A robot's hollow tool flange has a 50 mm passage through its middle for cables and hoses. Behind the flange lies an oil-filled gear room. Design the lining that carries the passage through that room and keeps the oil out of it.

It turns with the steel flange, at up to 92 rpm. Measure rearward from the shoulder in the flange's bore:

- 0 to 10 mm: flange bore, 55 mm across.
- 10 to 29 mm: a gear ring that turns with the flange, bored 55.5 mm.
- 34 to 39 mm: a fixed lip seal for a 55 mm shaft.
- 39 to 41 mm: the fixed wrist casting, bored 56 mm, which ends there.

Coolant can get into the passage. The only loads are the seal's drag and lines rubbing inside. The yearly need is 1,500, one per arm.

Passage and seal leave only 2.5 mm of wall, so the part is a plain tube: 50 mm inside, 55.04 mm outside and 40.5 mm long. It stops 0.5 mm short of the casting's rear face.

The 0.04 mm of interference holds it in the first 10 mm of the flange. Only seal drag and the rubbing lines try to turn it, so it needs no screw or key. The same diameter passes the gear ring with about 0.2 mm to spare all round and runs on under the seal. The outside can therefore be ground in one plunge, by a wheel wider than the tube is long. The wheel must not travel along the tube: that would leave a fine spiral under the seal, which can pump oil past the lip.

Coolant on the inside would rust plain steel, and the seal's lip would wear a soft one. Stainless 420 resists the first and can be hardened against the second, at the seal's track. Starting from tube avoids boring out a solid bar. Chamfers of 0.6 mm lead it into the flange and spare the seal's lip.

The model, in build123d:

```python
"""Wrist liner. Z runs forward along the flange's axis. The shoulder in the flange's bore is at z = 67, and the brief's distances run from there toward -Z."""

from math import radians, sin, tan
from build123d import *

TIGHT = 0.02


def stepped(outside, inside=None, edge=0.5):
    """A turned profile from its steps (z, diameter, z, diameter, ..., z), with a chamfer on each square outer edge."""
    def corners(steps):
        return [(d, z) for k, d in enumerate(steps) if k % 2 for z in (steps[k - 1], steps[k + 1])]
    return chamfered(corners(outside) + corners(inside or (outside[0], 0, outside[-1]))[::-1], edge)


def chamfered(profile, edge=0.5):
    result = []
    for k, (d, z) in enumerate(profile):
        a, b = (Vector((p[0] - d) / 2, p[1] - z) for p in (profile[k - 1], profile[(k + 1) % len(profile)]))
        size = min(edge, 0.4 * a.length, 0.4 * b.length)
        if d and abs(a.dot(b)) < 1e-9 and a.cross(b).Z < 0 and size > 0.25:
            result += [(round(d + 2 * size * v.X / v.length, 3), round(z + size * v.Y / v.length, 3)) for v in (a, b)]
        else:
            result.append((d, z))
    return result


def outline(plane, points, r=0):
    """A face from its corners, each rounded by r or by a radius of its own."""
    corners, stretches = [Vector(*p[:2]) for p in points], []
    for k, p in enumerate(corners):
        radius = points[k][2] if len(points[k]) > 2 else r
        a, b = (corners[k - 1] - p).normalized(), (corners[(k + 1) % len(corners)] - p).normalized()
        half = radians(a.get_angle(b)) / 2
        run = radius / tan(half)
        stretches.append([p + a * run, p + (a + b).normalized() * radius * (1 / sin(half) - 1), p + b * run] if radius else [p])
    edges = []
    for k, stretch in enumerate(stretches):
        if len(stretch) > 1:
            edges.append(Edge.make_three_point_arc(*stretch))
        onward = stretches[(k + 1) % len(stretches)][0]
        if (onward - stretch[-1]).length > 1e-6:
            edges.append(Edge.make_line(stretch[-1], onward))
    return plane * Face(Wire(edges))


def turned(profile, plane=Plane.XY, mode=Mode.ADD, r=0):
    """Revolves (diameter, height) corners about the plane's normal."""
    side = Plane(plane.origin, x_dir=plane.x_dir, z_dir=-plane.y_dir)
    revolve(outline(side, [(p[0] / 2, *p[1:]) for p in profile], r), Axis(plane.origin, plane.z_dir), mode=mode)


def machine(features):
    for feature in features.values():
        feature.cut()


PASSAGE = 50
RING_FROM = 26
LINER_D, LINER_TO = 55, 67
LINER = stepped((RING_FROM + 0.5, LINER_D + 2 * TIGHT, LINER_TO), (RING_FROM + 0.5, PASSAGE, LINER_TO), 0.6)
profile = LINER
features = None

with BuildPart() as piece:
    turned(profile)
    machine(features or {})

result = piece.part
```
